Datum: the middle of a welded track bed, at floor level; x across, y along, z up.

- Job: carry the toothed rack that a carriage drives itself along.
- The rack's seat, 25 mm wide, lies on top at z = 150, centred on x = 55, from y = −1,180 to 820.
- End tubes close the bed; their inner faces are at y = ±1,660.
- Four foot pads, 140 mm long, support it at z = 50, at y = ±510 and ±1,530. They reach inward to x = 45.
- Three 100 mm square ties meet its side at x = 20, at y = 0 and ±1,020.
- Keep clear of x > 155, where the foot bolts are tightened.
- The screw under the carriage's pinion runs along above the top, at x = 103 to 117, with its head down to z = 152.
- Load: 7 kN along the rack at peak, and 2.5 kN sideways.
- Everything is joined before the rack's seat is machined. Indoors.
- 60 a year.

The neighbours fix the length at 3,320 mm and the height at 100 mm. What is left is the section. I take standard square tube, 100 by 100 mm with 5 mm walls, in S235, which welds without preheating and needs only two saw cuts.

The sideways push decides whether that is stiff enough. Ignoring the ties, 2.5 kN in the middle of the 1,020 mm between two feet bends the tube by F·L³/48EI = 0.1 mm. The ties share the push with the rail beam at their far ends, the same tube on feet at the same y, and so halve that. A solid bar would be stiffer, but more than five times as heavy.

The tube stays plain, with no holes. The rack's screws go into the seat on top. The ties are as high as the tube, so only their upright edges meet its flat side and take fillet welds; along their top and bottom edges, the gap at its rounded corners is filled with a groove weld. Its 10 mm outer corners leave an 80 mm flat on top. The seat is 25 mm wide and 15 mm off the middle, so it lies wholly on that flat. Weld distortion matters little to the rack, since the seat is milled afterwards. The rest of the top isn't, and the pinion's screw clears it by only 2 mm. So the bed is straightened first wherever the strip under that screw stands above z = 151.

The model, in FreeCAD:

```python
"""Rack beam, drawn about its own middle, which stands at x = 70, y = 0, z = 100 in the bed."""

import FreeCAD as App
import Part
from FreeCAD import Vector


class BED:
    length = 3320


class TUBE:
    side = 100
    wall = 5
    corner = 10


def square_bar(side, corner, length):
    """A square bar along Y about the origin, its four long edges rounded."""
    bar = Part.makeBox(side, length, side, Vector(-side / 2, -length / 2, -side / 2))
    long_edges = [e for e in bar.Edges if abs(e.Length - length) < 1e-6]
    return bar.makeFillet(corner, long_edges)


def square_tube(length):
    outer = square_bar(TUBE.side, TUBE.corner, length)
    inner = square_bar(TUBE.side - 2 * TUBE.wall, TUBE.corner - TUBE.wall, length)
    return outer.cut(inner)


beam = square_tube(BED.length)

result = beam
Part.show(result)
```
